- Finger-operated rocker that locks a sliding bar of a leg brace at the chosen length. Six per brace, 900 a year.
- Datum: the rocker's axis, which lies across the bar in its middle plane. The bar is 5 thick, in a channel 24 wide whose outer face is 4.5 out. At the axis the channel is 28 wide.
- Two 4 mm stub axles stand out of the channel to 17.5 each side.
- The lever holds a 5 x 12 mm hardened pin, 21 from the axis. Its tip reaches 1 past the bar's middle and must come clear of the bar's face.
- A coil spring, 10 across, stands 14 from the axis on the other side. Its foot is 3.9 out and its working length 9.3, at which it pushes with about 13 N.
- Load: 500 N along the bar, on the pin.
- Room: a window 36 x 57.6, which reaches 27.6 from the axis on the pin's side and 30 on the spring's, and 17 out from the bar's middle while shut.
- Sweaty hands, daily use.

500 N on the pin must not work the latch open. With the axis in the bar's middle plane, the load's centre lies only about 1 mm off it. That leaves about 24 N of lift at the pin, less than the friction of a 500 N contact.

I mill it from 6061-T6 and anodise it. The plate is 35 x 54 and 3.5 thick, with its outer edges rounded by 2. Two ears, 3.2 thick, reach down past the channel to the axles; at 250 N each they bear 20 MPa. Their holes are reamed in line.

A 12 x 12 boss grips the pin over 6.5 mm of press fit. The spring sits in a 10.5 pocket with 1.3 of roof. Tilting by 13.3 degrees lifts the pin 4.8, and 3.5 would free it. A raised lip, 24 wide, gives the finger its hold near the far end, where about 8 N starts the movement. Two small notches mark the edges beside the pin.

CAD program (FreeCAD, mm):

```python
"""Latch lever. A rocker on stub axles in the bar's middle plane, so that load on the pin can't lift it. The thumb pad points to +z."""

import FreeCAD as App
import Part
from FreeCAD import Vector

OUTER, INNER = -1, 1
SIDES = (OUTER, INNER)
PRESS = 0.02
CHANNEL_T = 9
AXLE_PAD = (28, 14)
LEVER_W, LEVER_L, LEVER_TOP, LEVER_UNDER, LEVER_EDGE = 35, 54, 14.5, 11, 2
LEVER_EAR = 9
LEVER_EAR_END = -3.5
LEVER_BOSS = (12, 12)
LIP_W, LIP_L, LIP_H, NOTCH_Z, NOTCH = 24, 3, 1.2, -20, (5, 1.5, 0.8)
PIN_R = 21
PIN_D = 5
PIN_L = 12
PIN_TIP = -1
AXLE_D = 4
SPRING_R = 14
SPRING_SEAT_D = 10.5
SPRING_ROOF = 13.2
X = Vector(1, 0, 0)
Y = Vector(0, 1, 0)


def block(x, y, z):
    return Part.makeBox(abs(x[1] - x[0]), abs(y[1] - y[0]), abs(z[1] - z[0]), Vector(min(x), min(y), min(z)))


def rounded_block(x, y, z, radius):
    """A block with its four edges along y rounded."""
    box = block(x, y, z)
    return box.makeFillet(radius, [e for e in box.Edges if abs(e.Vertexes[0].Y - e.Vertexes[-1].Y) > 1e-6])


def hole(at, along, d, depth):
    return Part.makeCylinder(d / 2, depth, Vector(*at), along)


def notch(way, width, depth):
    """A slot with a round inner end, open at the lever's side."""
    start, end = way * (LEVER_W / 2 - NOTCH[0]), way * LEVER_W
    low, high = NOTCH_Z - width / 2, NOTCH_Z + width / 2
    a, b, c, d = (Vector(x, -LEVER_TOP, z) for x, z in ((start, low), (end, low), (end, high), (start, high)))
    tip = Vector(start - way * width / 2, -LEVER_TOP, NOTCH_Z)
    edges = [Part.LineSegment(p, q).toShape() for p, q in ((a, b), (b, c), (c, d))]
    edges.append(Part.Arc(d, tip, a).toShape())
    return Part.Face(Part.Wire(edges)).extrude(Y * depth)


EAR_X, LIP_Z = AXLE_PAD[0] / 2 + 0.3, LEVER_L / 2 - LEVER_EDGE - 0.3 - LIP_L / 2
PIN_REAM, PIN_DRILL = PIN_TIP + PIN_L + 0.5, PIN_TIP + PIN_L + 1.1

lever = rounded_block((-LEVER_W / 2, LEVER_W / 2), (-LEVER_TOP, -LEVER_UNDER), (-LEVER_L / 2, LEVER_L / 2), 3)
lever = lever.makeFillet(LEVER_EDGE, [e for e in lever.Edges if abs(e.CenterOfMass.y + LEVER_TOP) < 1e-4])

lip = rounded_block((-LIP_W / 2, LIP_W / 2), (-LEVER_TOP - LIP_H, -LEVER_TOP), (LIP_Z - LIP_L / 2, LIP_Z + LIP_L / 2), 1)
ears = [
    block((way * EAR_X, way * LEVER_W / 2), (-LEVER_UNDER, -LEVER_EAR_END), (-LEVER_EAR / 2, LEVER_EAR / 2))
    for way in SIDES
]
boss = block((-LEVER_BOSS[0] / 2, LEVER_BOSS[0] / 2), (-LEVER_UNDER, -CHANNEL_T / 2), (-LEVER_L / 2, LEVER_BOSS[1] - LEVER_L / 2))
lever = lever.multiFuse([lip, *ears, boss]).removeSplitter()

cuts = [notch(way, *NOTCH[1:]) for way in SIDES]
cuts += [
    hole((-LEVER_W, 0, 0), X, AXLE_D + 0.05, 2 * LEVER_W),
    hole((0, 0, -PIN_R), -Y, PIN_D - PRESS, PIN_REAM),
    hole((0, 0, -PIN_R), -Y, PIN_D - 0.2, PIN_DRILL),
    hole((0, 0, SPRING_R), -Y, SPRING_SEAT_D, SPRING_ROOF),
]
for tool in cuts:
    lever = lever.cut(tool)

result = lever.removeSplitter()
Part.show(result)
```
